Needed: the load surface of a mobile robot, 30 a year. Crates slide over it, so nothing may stand proud where they rest. Datum is the robot's middle, x across, y along.

- Outer covers leave 596 × 996 mm. Corners at −x −y and +x +y are rounded to about 58 mm, the others square.
- Below it two steel tubes, 40 mm wide, run lengthwise at x ±149.
- Load: 500 kg on a crate of 600 × 400 mm, laid crosswise.
- Four posts at x ±149, y ±270 with M10 threads hold the whole deck down through this part.
- Frame bars have M4 threads at x ±291, y ±104 and x ±149, y ±491.
- An arm's pedestal stands at y 290. Under it, against this part's underside, a steel plate 10 mm thick and 200 mm long is welded between the tubes. Four M8 screws come up to the pedestal from below, through both plates, on a 134 mm circle, at 30, 150, 210 and 330° from x.
- Three cables pass a 32 mm grommet at y 160.

The screws decide the thickness. A countersunk M10 head needs a cone 5.7 mm deep, so 8 mm plate leaves 2.3 mm of straight hole under it, while 6 mm would leave a knife edge.

That thickness also carries the load easily. Spread over the crate, 500 kg press with 0.02 MPa. The plate spans 258 mm between the tubes and overhangs them by 128 mm, and bends at about 16 MPa at most. The arm's load goes mainly into the steel plate under its pedestal, which is some six times as stiff as this one. I use 6061-T6; steel of this size would weigh some 37 kg instead of 13.

The outline, 594.4 × 994.4 mm, is laser-cut and keeps 0.8 mm from the covers. Twelve holes are countersunk from above: four M10 and eight M4. The pedestal's M8 screws get 10 mm holes. Edges are broken on a router and the plate is powder coated.

The part in CadQuery (millimetres):

```python
"""Deck plate."""

import math

import cadquery as cq

LENGTH, WIDTH, CORNER = 1000, 600, 60  # over the covers; the corners at -x -y and +x +y are round
SKIN = 2
DECK_T = 8
SEAM = 0.8
TAB_INSET = 7
RAIL_X, CROSS_Y, POST_Y = 149, 104, 270
TAB_X, TAB_Y = WIDTH / 2 - SKIN, LENGTH / 2 - SKIN
ARM_CABLE_AT = (0, 160)
GROMMET_HOLE = 32
ARM_Y = 290
FOOT_PCD = 134
FOOT_ANGLES = (30, 150, 210, 330)
CLEAR = {3: 3.4, 4: 4.5, 5: 5.5, 6: 6.6, 8: 9, 10: 11}
SUNK = 2.24  # ISO 10642 head, in diameters

FOOT_HOLES = [
    (FOOT_PCD / 2 * math.cos(math.radians(a)), ARM_Y + FOOT_PCD / 2 * math.sin(math.radians(a)))
    for a in FOOT_ANGLES
]


def body(inset, height):
    """Plate to the plan of the body, that far inside its skin."""
    return (
        cq.Workplane("XY")
        .box(WIDTH - 2 * inset, LENGTH - 2 * inset, height, centered=(True, True, False))
        .edges("|Z")
        .filter(lambda e: e.Center().x * e.Center().y > 0)
        .fillet(CORNER - inset)
        .edges("|Z")
        .filter(lambda e: abs(e.Center().x) > WIDTH / 2 - inset - 0.01 and e.Center().x * e.Center().y < 0)
        .filter(lambda e: abs(e.Center().y) > LENGTH / 2 - inset - 0.01)
        .fillet(max(2 * SKIN - inset, SKIN))
    )


def make_deck_plate():
    return (
        body(SKIN + SEAM, DECK_T)
        .faces(">Z")
        .workplane(origin=(0, 0, DECK_T))
        .rarray(2 * (TAB_X - TAB_INSET), 2 * CROSS_Y, 2, 2)
        .cskHole(CLEAR[4], SUNK * 4, 90)
        .rarray(2 * RAIL_X, 2 * (TAB_Y - TAB_INSET), 2, 2)
        .cskHole(CLEAR[4], SUNK * 4, 90)
        .rarray(2 * RAIL_X, 2 * POST_Y, 2, 2)
        .cskHole(CLEAR[10], SUNK * 10, 90)
        .pushPoints(FOOT_HOLES)
        .hole(CLEAR[8] + 1)
        .pushPoints([ARM_CABLE_AT])
        .hole(GROMMET_HOLE)
    )


result = make_deck_plate()
```
